Needed: 5,000 covers a year for the back of a 42.3 mm square stepper motor. The cover carries the shaft's rear bearing and houses the cable connection. Datum: the stator's rear face, heights outward.

- The stator's bore is 26 mm. The rotor's air gap is only 0.07 mm, and the rotor starts 1.5 mm inside the face.
- A 625 bearing (16 mm outside, 5 wide) ends at 7.6 mm. Behind it goes a wave washer, 0.9 mm high when fitted, that pushes with 20 N. The bearing must slide. Side load: 35 N.
- Four countersunk M3 x 35 screws on a 31 mm square pass through the cover and the 21 mm stator, and need 4 mm of thread beyond it. Heads flush.
- Coil ends and their wires stand 6 mm high, from 14 to 18.8 mm off the axis. The coils' insulator is an octagon, 4.5 mm high: its sides lie 18.8 mm off the axis, its corners 20.3 mm.
- A 1 mm circuit board, 17.6 mm wide where it leaves through the top side, carries the socket and lies behind the wires.

The screws settle the thickness: 35 less 21 of stator and 4 of thread leaves 10 mm. Inside that, the hollow is 8.3 mm deep, enough for the wires with the board flat on its floor, and the back wall is 1.7 mm.

I die-cast the cap in A380, because hollow, central boss and the board's notch all draw in one direction. The notch is 18 mm wide at the floor, 0.2 mm more than the board on each side, and widens toward the joint.

A 25.96 mm spigot, 1 mm high, centres the cap in the stator's bore. The bearing seat is turned in the same chucking and is 5.9 mm deep: bearing plus compressed washer, against a 1.5 mm lip. The screw holes are 3.4 mm with 90 degree countersinks, 6.72 mm across.

The part in FreeCAD (millimetres):

```python
"""Motor rear cap."""

import math
import FreeCAD as App
import Part
from FreeCAD import Vector

MOTOR_W = 42.3
REAR_CAP = 10
CAP_CORNER_D = 54
CORNER_R = 2
CAP_DRAFT = 1.5
BOLT_PITCH = 31
STATOR_BORE = 26
POLES = 8
SHOE_R = 14.2
ROOM_R = 19.2
ROOM_DRAFT = 3
ROOM_FILLET = 0.8
REAR_ROOM = 8.3
BOSS_D, SPIGOT_D, SPIGOT_H, BELL_D = 26.6, STATOR_BORE - 0.04, 1, 23
BEARING_D = 16
BEARING_W = 5
LIP_D = 9.5
LIP_T = 1.5
WAVE_H = 0.9
SUNK_D = 6.72
BOARD_W = 17.6
BOARD_PLAY = 0.2
M3_CLEAR = 3.4
BOLT = BOLT_PITCH / 2
BOLTS = [(-BOLT, BOLT), (BOLT, BOLT), (BOLT, -BOLT), (-BOLT, -BOLT)]


def polar(radius, angle):
    a = math.radians(angle)
    return Vector(radius * math.cos(a), radius * math.sin(a), 0)


def motor_outline(corner_d):
    """Arcs as (centre, radius, start angle, end angle), counterclockwise."""
    reach = corner_d / 2 - CORNER_R
    a = math.degrees(math.acos((MOTOR_W / 2 - CORNER_R) / reach))
    arcs = []
    for turn in (0, 90, 180, 270):
        arcs += [
            (polar(reach, turn + a), CORNER_R, turn, turn + a),
            (Vector(0, 0, 0), corner_d / 2, turn + a, turn + 90 - a),
            (polar(reach, turn + 90 - a), CORNER_R, turn + 90 - a, turn + 90),
        ]
    return arcs


def octagon(radius):
    """One side faces each pole."""
    step = 360 / POLES
    reach = (radius - CORNER_R) / math.cos(math.pi / POLES)
    return [
        (polar(reach, (i + 0.5) * step), CORNER_R, i * step, (i + 1) * step)
        for i in range(POLES)
    ]


def tapered(arcs, height, taper):
    """A solid that narrows upward from the outline of these arcs and the lines between them."""
    sections = []
    for z in (0, height):
        inset = z * math.tan(math.radians(taper))
        curves = [
            Part.makeCircle(radius - inset, centre + Vector(0, 0, z), Vector(0, 0, 1), start, end)
            for centre, radius, start, end in arcs
        ]
        edges = []
        for curve, following in zip(curves, curves[1:] + curves[:1]):
            edges.append(curve)
            p, q = curve.Vertexes[-1].Point, following.Vertexes[0].Point
            if p.distanceToPoint(q) > 1e-5:
                edges.append(Part.makeLine(p, q))
        sections.append(Part.Wire(edges))
    return Part.makeLoft(sections, True, True)


def cap_shell(thick, room):
    """An end cap as the die forms it, from the stator's face outward."""
    hollow = tapered(octagon(ROOM_R), room, ROOM_DRAFT)
    boss = Part.makeCone(
        BOSS_D / 2, BOSS_D / 2 + room * math.tan(math.radians(ROOM_DRAFT)), room
    )
    shell = tapered(motor_outline(CAP_CORNER_D), thick, CAP_DRAFT).cut(hollow).fuse(boss)
    edges = [
        edge
        for face in shell.Faces
        if abs(face.CenterOfMass.z - room) < 1e-4
        for edge in face.Edges
    ]
    return shell.makeFillet(ROOM_FILLET, edges)


def bearing_seat(outside, depth):
    """The bell, seat and lip's hole in a cap whose outer face is at that height."""
    floor = outside - LIP_T
    points = [
        (0, -SPIGOT_H), (BELL_D / 2, -SPIGOT_H), (BEARING_D / 2, floor - depth), (BEARING_D / 2, floor),
        (LIP_D / 2, floor), (LIP_D / 2, outside), (0, outside), (0, -SPIGOT_H),
    ]
    profile = Part.Face(Part.makePolygon([Vector(x, 0, z) for x, z in points]))
    return profile.revolve(Vector(0, 0, 0), Vector(0, 0, 1), 360)


def socket_notch():
    spread = 2 * REAR_CAP * math.tan(math.radians(ROOM_DRAFT))
    sections = []
    for z, extra in ((REAR_ROOM - REAR_CAP, spread), (REAR_ROOM, 0)):
        x = (BOARD_W + 2 * BOARD_PLAY + extra) / 2
        y = (MOTOR_W - 2 * SHOE_R - 2 + extra) / 2
        sections.append(Part.makePolygon([
            Vector(i * x, MOTOR_W / 2 + j * y, z)
            for i, j in ((-1, -1), (1, -1), (1, 1), (-1, 1), (-1, -1))
        ]))
    return Part.makeLoft(sections, True, True)


spigot = Part.makeCylinder(SPIGOT_D / 2, SPIGOT_H, Vector(0, 0, -SPIGOT_H))

cap = (
    cap_shell(REAR_CAP, REAR_ROOM)
    .fuse(spigot)
    .cut(bearing_seat(REAR_CAP, BEARING_W + WAVE_H))
    .cut(socket_notch())
)
for x, y in BOLTS:
    cap = cap.cut(Part.makeCylinder(M3_CLEAR / 2, REAR_CAP, Vector(x, y, 0)))
    cap = cap.cut(Part.makeCone(0, SUNK_D / 2, SUNK_D / 2, Vector(x, y, REAR_CAP - SUNK_D / 2)))

result = cap.removeSplitter()
Part.show(result)
```
